A robotic mower needs a large red button that anyone can hit to stop the blade. This is its cap. Measure from the top of the upper guide bush, on the button's axis.

- It is fixed for good to a stainless stem of 7.9 mm, knurled where the cap grips it, whose end is 7.5 mm up. The stem slides 3 mm down in the bush.
- The bush's flange is 15 mm across. The panel round it lies 1 mm lower.
- The cap must end the travel on the bush and never touch the panel, where grit could hold it.
- At least 35 mm across, for a gloved palm; pressed anywhere, also at its rim, and sometimes struck hard.
- Outdoors, in sun and rain.
- 4,000 a year.

A struck cap must not shatter, so it is polycarbonate, coloured red right through, in a UV-stabilised grade, as sunlight makes the plain one brittle. It is injection moulded round the stem, which saves a screw that could work loose.

The cap is 43 mm across with a 3 mm top and a skirt just over 2 mm thick. In the middle a 13 mm boss grips the stem over 4.5 mm of its length and leaves 1.5 mm of plastic over its end. The inside corners where the top meets the boss and the skirt have a radius of 1 mm, as struck polycarbonate cracks from a sharp one.

The boss also ends the travel. Its face is 3 mm above the bush at rest, and meets the bush's 15 mm flange when pressed. The skirt starts 4.5 mm above the panel, so 1.5 mm remains at the bottom of the stroke, and a palm's blow on the middle goes into the bush. The rim needs that room: 100 N there bends the top by about 0.3 mm, and the stem's play adds about 0.1 mm, so with only 0.3 mm left the rim would meet the panel. The other 1.1 mm is for the panel's own give and for harder blows. The slightly domed top sheds water, and its rounded edge is kind to the hand.

CAD program (FreeCAD, mm):

```python
"""Stop button. Moulded over its stem; the origin is in the middle of its ceiling. Its boss ends the travel on the upper bush."""

import math
import FreeCAD as App
import Part
from FreeCAD import Vector

RIB_DRAFT = math.tan(math.radians(0.6))  # ribs, bosses and bores
JOURNAL_D = 7.9  # the stem, which runs in the guide bush
STOP_D = 43
STOP_TRAVEL = 3
TOP_Z = 263
POD_Z = 252.5
OVERLAY_T = 0.5
STOP_GUIDE_TOP = POD_Z + OVERLAY_T
STOP_SEAT_Z = 260
STOP_STEM_TOP = 1.5


def profile(*corners):
    """A half section to revolve about z; corners are (r, z) or (r, z, radius)."""
    points, stops = [Vector(c[0], 0, c[1]) for c in corners], []
    for k, corner in enumerate(corners):
        point = points[k]
        if len(corner) < 3:
            stops.append([point])
            continue
        radius = corner[2]
        come = (point - points[k - 1]).normalize()
        go = (points[(k + 1) % len(points)] - point).normalize()
        turn = come.getAngle(go)
        reach, rise = radius * math.tan(turn / 2), radius / math.cos(turn / 2) - radius
        inward = (go - come).normalize()
        stops.append([point - come * reach, point + inward * rise, point + go * reach])
    edges = []
    for last, stop in zip(stops[-1:] + stops, stops):
        edges.append(Part.LineSegment(last[-1], stop[0]).toShape())
        if len(stop) > 1:
            edges.append(Part.Arc(*stop).toShape())
    return Part.Face(Part.Wire(edges))


STOP_SKIRT = POD_Z + OVERLAY_T + STOP_TRAVEL + 1.5 - STOP_SEAT_Z  # leaves 1.5 over the panel when pressed, as the rim bends down
STOP_FACE = STOP_GUIDE_TOP + 1 + STOP_TRAVEL - STOP_SEAT_Z  # the boss's, which meets the bush
CORNER_R = 1  # inside corners, as struck polycarbonate cracks from a sharp one

r, top = STOP_D / 2, TOP_Z - STOP_SEAT_Z
button = profile(
    (0, STOP_FACE),
    (6.5, STOP_FACE),
    (6.5 - STOP_FACE * RIB_DRAFT, 0, CORNER_R),
    (r - 2.3, 0, CORNER_R),
    (r - 2.1, STOP_SKIRT),
    (r, STOP_SKIRT),
    (r - 0.2, top - 0.6, 2.5),
    (r / 2, top, 150),
    (0, top),
).revolve(Vector(0, 0, 0), Vector(0, 0, 1), 360)
stem = Part.makeCylinder(JOURNAL_D / 2, STOP_STEM_TOP - STOP_FACE + 1, Vector(0, 0, STOP_FACE - 1))

result = button.cut(stem)
Part.show(result)
```
